The tube that joins a pool vacuum to its pole needs its lower end closed, after a sprung latch pin has been put in. That end is 31.7 mm outside and 27.8 mm in the bore, of glass-filled PP, and slides into a socket that leaves 5 mm beyond it; the 5.5 mm pin crosses the tube 11 mm above the end, and its heel must be stopped 2.2 mm from the axis, so that a thumb pressing with up to 30 N can't push it out of its hole. Pool water has to run out freely, the joint is never opened again, and 30,000 are needed a year.

The joint is permanent, so the cap is welded with ultrasound. That calls for the tube's own material, glass-filled PP. A ridge 0.6 mm wide and 0.45 mm high runs round the middle of the tube's end face and melts first. A collar 3 mm high, with 0.05 mm of room in the bore, centres the cap meanwhile.

The pin's stop is a post on the axis, 4.4 mm thick at its root and 14 mm high, so it backs the pin's full width. A thumb's 30 N at 11 mm bends it with 330 N mm; on 8.4 mm³ that is 39 MPa, about half of what the material bears.

The end plate is 2 mm thick, which leaves 3 mm free in the socket, and its edge is rounded to lead in. Two slots of 22 x 1.8 mm, either side of the post, drain the tube. The part is injection moulded, parted at its shoulder.

The model, in build123d:

```python
"""Connector cap."""

from math import radians, sin, tan
from build123d import *

DRAFT = 0.6
PLAY = 0.2
SOCKET_BORE = 16.6
STEM_R, STEM_LENGTH, TUBE_BORE, LATCH_Z = SOCKET_BORE - PLAY, 63, 13.9, -50
DIRECTOR = (0.7, 0.45, 5)
LATCH_STOP = 2.2
CUT = Mode.SUBTRACT


def slope(length, draft=DRAFT):
    return abs(length) * tan(radians(draft))


def outline(*corners, closed=True):
    """A wire through corners (x, y), or (x, y, radius) where the corner is rounded."""
    points, runs = [Vector(*c[:2]) for c in corners], []
    for k, (corner, p) in enumerate(zip(corners, points)):
        if len(corner) < 3:
            runs.append([p])
            continue
        a, b = (points[k - 1] - p).normalized(), (points[(k + 1) % len(points)] - p).normalized()
        half, r = radians(a.get_angle(b)) / 2, corner[2]
        runs.append([p + a * (r / tan(half)), p + (a + b).normalized() * (r / sin(half) - r), p + b * (r / tan(half))])
    edges = []
    for run, following in zip(runs, runs[1:] + (runs[:1] if closed else [])):
        edges += [Edge.make_three_point_arc(*run)] if len(run) == 3 else []
        edges.append(Edge.make_line(run[-1], following[0]))
    return Wire(edges)


def oblong(x0, x1, y0, y1, r=0):
    return Face(outline(*[(x, y, r) if r else (x, y) for x, y in ((x0, y0), (x1, y0), (x1, y1), (x0, y1))]))


def turned(*profile, angle=360):
    """A profile of (radius, z) turned about Z."""
    return Solid.revolve(Plane.XZ * Face(outline(*profile)), angle, Axis.Z)


def post(d, z0, z1, draft=DRAFT):
    """Round, d across at z0, narrowing toward z1."""
    return turned((0, z0), (d / 2, z0), (d / 2 - slope(z1 - z0, draft), z1), (0, z1))


def raised(face, z0, z1, draft=DRAFT):
    """A face of the XY plane, at z0, narrowing toward z1."""
    solid = Solid.extrude(Pos(0, 0, z0) * face, (0, 0, z1 - z0))
    sides = [f for f in solid.faces() if f.bounding_box().size.Z > 0.01]
    return solid.draft(sides, Plane((0, 0, z0), z_dir=(0, 0, z1 - z0)), draft) if draft else solid


CONNECTOR_FOOT = 2 - STEM_LENGTH

r = STEM_R - slope(STEM_LENGTH, 0.5)
seam = (r + TUBE_BORE) / 2
with BuildPart() as cap:
    add(turned((0, -2), (r - 0.1, -2, 1), (r, 0), (TUBE_BORE - 0.05, 0), (TUBE_BORE - 0.08, 2.4), (TUBE_BORE - 0.4, 3), (TUBE_BORE - 1.5, 3), (TUBE_BORE - 1.6, 0), (0, 0)))
    add(turned((seam - 0.3, 0), (seam + 0.3, 0), (seam + 0.03, DIRECTOR[1]), (seam - 0.03, DIRECTOR[1])))  # a 60 degree energy director, as PP needs
    add(post(2 * LATCH_STOP, 0, LATCH_Z - CONNECTOR_FOOT + 3))  # stop for the latch pin
    with Locations((0, -3.6), (0, 3.6)):  # drain slots
        add(raised(oblong(-11, 11, -0.9, 0.9, 0.8), -2, 0, 0), mode=CUT)

result = cap.part
```
